Our temperature probe is a thin steel tube that hangs in a holder between two pH electrodes. Please design the grip at its top.

Heights are in mm from the holder's top face. The steel tube is 4.0 across, bore 3.2, and ends at height 18 inside the grip. The holder's hole opens to 6.6 at the top, and the grip rests on its rim. The electrodes' caps on both sides are 16 across, with centres 14.5 from the probe's axis, which leaves 6.5 from the axis to each cap.

Two thin wires come up through the tube and join a 2.5 cable at height 24. The cable leaves at the top through a soft sleeve with a plug 4 long, which tapers from 4.94 across at the top to 4.68 at its lower end.

Users pull the probe out with wet gloves, and the tube must not twist or pull loose. 6,000 a year.

With 6.5 mm to the neighbouring caps, a grip 10.5 mm across leaves 1.25 mm on each side. At its foot it narrows to 9.3, still well over the 6.6 mm hole that it rests on.

It is moulded in ABS. Wet gloves slip on a plain rod, so four ring grooves, 0.4 mm deep and 2.2 apart, run round it. They would lock it in a mould that opens lengthwise, so the mould splits along the axis, with a core pin from each end.

The lower bore takes the steel tube over 18 mm, a long cemented joint for pulling and twisting. It narrows from 4.4 to 4.06 mm, which frees the core and leaves room for cement at the mouth. A step to 3.4 mm stops the tube and still clears its 3.2 mm bore.

From there the bore widens to 5 mm at the top, 43 mm up, round the splice and the cable's sleeve.

CAD program (OpenSCAD, mm):

```openscad
// Probe handle.

$fn = 96;

grip_z = 10.5;
grip_pitch = 2.2;
grip_rings = 4;
cap_h = 43;
handle_d = 10.5;
relief_d = 5;
sheath_d = 4;
sheath_top = 18;
cap_fillet = 2;

r = handle_d / 2;
bore = sheath_d / 2;

// Half section: x is the radius, y is the height.
module handle_profile() {
    polygon(concat(
        [[bore + 0.2, 0], [r - 0.6, 0], [r, 9]],
        [for (a = [0 : 3.75 : 90])
            [r - cap_fillet + cap_fillet * cos(a),
             cap_h - cap_fillet + cap_fillet * sin(a)]],
        [[relief_d / 2, cap_h], [1.7, sheath_top], [bore + 0.03, sheath_top]]
    ));
}

rotate_extrude()
    difference() {
        handle_profile();
        // grip rings
        for (k = [0 : grip_rings - 1])
            translate([r + 0.2, grip_z + grip_pitch * k])
                circle(r = 0.6);
    }
```
